Design the touch bumper round a robotic mower's nose and front flanks. x is right, y forward of the drive axle, z up from 16 mm below ground.

- It hangs on four 7.8 mm posts at (±157, 195) and (±156, 371), between 20 mm washers at z 148 and a ceiling at 151.5.
- Springs, 11 mm across, start at (±94, 381, 140). Each pushes forward with 6 N at 34 mm length and 14 N at 22.
- It gives 12 mm backward and 4 mm to each side, and returns to centre by itself.
- Two magnets, 8 x 5 mm, ride at (±78, 399) and work sensors behind the chassis wall.
- Between z 148 and 151 that wall stands at x ±141 and, across the nose, at y 379.3, with 25 mm corners. The drive wheels reach forward to y 112.
- The white cover's edge lies above it at z 154.
- Blades turn behind the nose, their tips reaching y 285, at 30 to 80 mm above the ground: standing grass must reach them, hands should not.

It meets trees and walls daily, in sun and frost. 50,000 a year.

Daily knocks call for a plastic that bends and comes back, so I mould it in PP with a 3 mm wall. It must be an impact copolymer with a UV stabiliser, since plain PP turns brittle near 0 °C and cracks in the sun.

A flange at z 148 to 151 rests on the washers with 0.5 mm of play above. Each of its four holes narrows to a V at its rear end. The springs draw the Vs onto the posts, which centres the bumper without further parts. A push from the side rides up the 45 degree flanks and so moves it backward too, and one pair of sensors can feel both directions. Pockets under the flange hold the springs' front ends at y 415, and a small bead keeps each magnet in its seat.

The nose is a comb of 34 slots, 6.6 mm apart and 2.6 mm wide at the top, which let grass through upright. In the middle every third tooth reaches down to 68 mm above the ground, and the two between end at 79. A slide in the mould forms the comb, since it opens forward while the rest is drawn upward.

The comb does not keep hands from the blades: one fits through the 68 mm under its teeth, and the blades' tips turn only about 160 mm behind them. The guard that rises and sinks with the blades is open across some 110 mm at its front, so I ask its designer for teeth there, at most 4 mm apart and reaching 6 mm below the blades at every height of cut. Gaps of 6 mm would let a fingertip in by up to 10 mm, and the blades' tips turn only 8 mm behind the guard's face. The teeth that the guard already has on both sides leave gaps of just over 6 mm, so I ask for at most 4 mm there too. The teeth stop a hand that is pushed straight in, but not one that goes under them and turns up: with the blades at 80 mm they leave about as much room as the comb does. That part of the need stays unmet, so I also ask the designer of the white cover for a warning on its front, 60 x 25 mm, to stop the mower before reaching underneath. Whether a warning is enough there is for the lead engineer to decide. No mower should run with this bumper until the guard has all these teeth, the cover has its warning and the lead engineer has found that enough.

CAD program (CadQuery, mm):

```python
"""Bumper."""

import math
import cadquery as cq

WALL = 3
DRAFT = 0.65
BUMPER_SIDE = [((191, 124), (199, 124, 120)), ((190.5, 178), (199, 178, 121)), ((190, 206), (199, 206, 103))]
BUMPER_CORNER = [((188, 290), (198, 294, 103)), ((185, 345), (196, 354, 103)), ((174, 387), (183, 401, 103)), ((145, 413), (150, 430, 104))]
BUMPER_NOSE = [((102, 423), (104, 438, 129)), ((0, 429), (0, 443, 129))]
BUMPER_LOW, BUMPER_TOP = ((100, 71), (480, 81)), 151
BUMPER_TRAVEL, BUMPER_SWAY, BUMPER_POST = 12, 4.2, 7.8  # it gives backward, and to either side
COMB_PITCH, COMB_SLOT, COMB_SLOTS, COMB_TOP, COMB_EDGE, COMB_TEETH = 6.6, 2.6, 34, 116, 95, 84
BUMPER_GUIDES = [(157, 195), (156, 371)]
BUMPER_SPRING_X, BUMPER_SPRING_Z, BUMPER_SPRING_Y, BUMPER_MAGNET = 94, 140, (381, 415), (78, 399)


def both(points):
    """Each place on the right, and its twin on the left."""
    return [(s * p[0], *p[1:]) for p in points for s in (1, -1)]


def whole(half):
    """The corners of a symmetric outline from those of its right half."""
    return [*half, *[(-p[0], *p[1:]) for p in half[::-1] if p[0]]]


def tan(degrees):
    return math.tan(math.radians(degrees))


def rail(points, steps):
    return cq.Edge.makeSpline(list(points), parameters=steps) if len(points) > 2 else cq.Edge.makeLine(*points)


def paces(run):
    steps = [0.0]
    for a, b in zip(run, run[1:]):
        steps.append(steps[-1] + (sum((p - q).Length for p, q in zip(a, b)) / len(a)) ** 0.75)
    return steps


def skin(sections, creases):
    """A solid with ruled sides through closed sections, with a crease along each of their points, and across the sections in creases.
    Flat faces shut its ends."""
    marks = [0, *creases, len(sections) - 1]
    faces = [cq.Face.makeFromWires(cq.Wire.makePolygon(s, close=True)) for s in (sections[0], sections[-1])]
    for a, b in zip(marks, marks[1:]):
        run = sections[a:b + 1]
        rails = [rail(points, paces(run)) for points in zip(*run)]
        faces += [cq.Face.makeRuledSurface(p, q) for p, q in zip(rails, rails[1:] + rails[:1])]
    return cq.Workplane(obj=cq.Solid.makeSolid(cq.Shell.makeShell(faces)))


def sunk(sections, depth, creases):
    """The sections of the surface that lies depth under the one through these."""
    last, result = len(sections) - 1, []
    for i, section in enumerate(sections):
        before, after = sections[max(i - 1, 0)], sections[min(i + 1, last)]
        points = []
        for j, p in enumerate(section):
            along = [v.normalized() for v in (p - before[j], after[j] - p) if v.Length > 1e-9]
            across = [v.normalized() for v in (p - section[max(j - 1, 0)], section[min(j + 1, len(section) - 1)] - p) if v.Length > 1e-9]
            along = along if i in creases else [sum(along, cq.Vector())]
            normals = [v.cross(u).normalized() for u in along for v in across]
            shift = sum(normals, cq.Vector()).normalized() * depth
            for _ in range(12):
                shift += sum((n * (depth - n.dot(shift)) for n in normals), cq.Vector()) * (1 / len(normals))
            if i in (0, last):
                shift -= along[0] * (shift.y / along[0].y)
            points.append(p + shift)
        result.append(points)
    return result


def flipped(section):
    return [cq.Vector(-p.x, p.y, p.z) for p in section]


def outward(sections, i, j):
    """The level direction that points away from a row of sections."""
    way = (sections[i][j] - sections[i - 1][j]).normalized() + (sections[i + 1][j] - sections[i][j]).normalized()
    return cq.Vector(way.y, -way.x, 0).normalized()


BUMPER_CREASES = [1, 2, 6, 7, 9, 10, 14, 15]


def bumper_sections():
    rows = BUMPER_SIDE + BUMPER_CORNER + BUMPER_NOSE
    half = [[cq.Vector(*crease[:2], 68), cq.Vector(*crease), cq.Vector(*top, BUMPER_TOP + 3)] for top, crease in rows]
    sections = half + [flipped(s) for s in half[-2::-1]]
    for i, s in enumerate(sections):
        way = outward(sections, i, 1) if 0 < i < len(sections) - 1 else cq.Vector(math.copysign(1, s[0].x), 0, 0)
        s[0] = s[0] + way * ((s[1].z - s[0].z) * tan(1.2))
    return sections


def bumper_room(sections):
    """All that lies inside the middle of the bumper's wall."""
    rims = [[cq.Vector(s[0].x, s[0].y, 60), s[1], s[2], *[cq.Vector(s[2].x * 0.6, 124 + (s[2].y - 124) * 0.7, z) for z in (s[2].z, 60)]]
            for s in sunk(sections, WALL / 2, BUMPER_CREASES)]
    return skin(rims, BUMPER_CREASES)


def front_gaps(outlines):
    """Outlines in (x, z), drawn out through the front wall."""
    front = cq.Workplane("XZ", origin=(0, 460, 0))
    for points in outlines:
        front = front.polyline(points).close()
    return front.extrude(45)


def comb_slots():
    """The slots of the comb."""
    slots = []
    for k in range(COMB_SLOTS):
        x = (k - (COMB_SLOTS - 1) / 2) * COMB_PITCH
        top = min(COMB_TOP, COMB_TOP - (abs(x) - 88) * 0.9)
        slots.append([(x - COMB_SLOT / 2 - 0.55, 70), (x + COMB_SLOT / 2 + 0.55, 70), (x + COMB_SLOT / 2, top), (x - COMB_SLOT / 2, top)])
    return front_gaps(slots)


def comb_notches():
    """The notches in the lower edge below the short teeth of the comb."""
    notches = []
    low = COMB_PITCH + (COMB_EDGE - 60) * tan(1)
    for k in range(1, 5):
        for s in (1, -1):
            x = s * (k * 3 - 1.5) * COMB_PITCH
            notches.append([(x - low, 60), (x + low, 60), (x + COMB_PITCH, COMB_EDGE), (x - COMB_PITCH, COMB_EDGE)])
    notches += [[(s * 83, 70), (s * 122, 70), (s * 108, COMB_EDGE - 7), (s * 83, COMB_EDGE)] for s in (1, -1)]
    return front_gaps(notches)


MAGNET_FLOOR = BUMPER_TOP - 6


def guide_hole():
    """The springs draw its V onto the post and so centre the bumper; a push from the side rides up the V."""
    r = BUMPER_POST / 2
    wide, apex = r + BUMPER_SWAY, -(r + 0.1) * math.sqrt(2)
    points = whole([(0, apex), (wide, apex + wide), (wide, BUMPER_TRAVEL + r + 0.1)])
    return cq.Sketch().polygon([*points, points[0]]).vertices().fillet(r + 0.1)


under = BUMPER_TOP - WALL
sections = bumper_sections()
inside = sunk(sections, WALL, BUMPER_CREASES)
bumper = skin([a + b[::-1] for a, b in zip(sections, inside)], BUMPER_CREASES)

# flange; a hard knock lays it on the nose of the chassis
opening_end = 379.4 + BUMPER_TRAVEL
opening = (
    cq.Workplane(origin=(-146, 100, 140))
    .box(292, opening_end - 100, 30, centered=False)
    .edges("|Z and >Y")
    .fillet(26)
)
flange = (
    bumper_room(sections)
    .intersect(cq.Workplane(origin=(-250, 150, under)).box(500, 350, 160 - under, centered=False))
    .cut(opening)
)
bumper = bumper.union(flange)
bumper = bumper.cut(cq.Workplane(origin=(-250, 0, BUMPER_TOP)).box(500, 500, 200 - BUMPER_TOP, centered=False))

bumper = bumper.cut(cq.Workplane("YZ").polyline([*BUMPER_LOW, (480, 20), (100, 20)]).close().extrude(260, both=True))
bumper = bumper.cut(comb_slots()).cut(comb_notches())
bumper = bumper.cut(cq.Workplane(origin=(-100, 415, 70)).box(200, 45, COMB_TEETH - 70, centered=False))
bumper = bumper.cut(
    cq.Workplane(origin=(0, 0, under - 1)).pushPoints(both(BUMPER_GUIDES)).placeSketch(guide_hole()).extrude(161 - under)
)

# pockets for the springs and magnets
spring_end = cq.Sketch().rect(17, 10.8).vertices().fillet(1)
spring_grow = 2 * ((BUMPER_SPRING_Z + 12 - 120) * tan(DRAFT) - 0.13)
for side in (1, -1):
    x, y = side * BUMPER_SPRING_X, BUMPER_SPRING_Y[1]
    bumper = bumper.union(
        cq.Workplane(origin=(x, y - 2.6, under)).placeSketch(spring_end).extrude(BUMPER_SPRING_Z - 8 - under, taper=DRAFT)
    )
    bumper = bumper.cut(
        cq.Workplane(origin=(x, y - 13, 120))
        .rect(12 + spring_grow, 26 + spring_grow)
        .extrude(BUMPER_SPRING_Z + 12 - 120, taper=DRAFT)
    )
    x, y = side * BUMPER_MAGNET[0], BUMPER_MAGNET[1]
    bumper = bumper.union(cq.Workplane(origin=(x, y, under)).circle(6).extrude(MAGNET_FLOOR - 2 - under, taper=2))
    bumper = bumper.cut(
        cq.Workplane("XZ", origin=(x, y, 0))
        .polyline([(0, MAGNET_FLOOR), (3.9, MAGNET_FLOOR), (3.9, MAGNET_FLOOR + 5), (3.75, MAGNET_FLOOR + 5.3), (4.1, BUMPER_TOP), (0, BUMPER_TOP)])
        .close()
        .revolve(360, (0, 0), (0, 1))
    )  # a bead shuts the magnet in

result = bumper
```
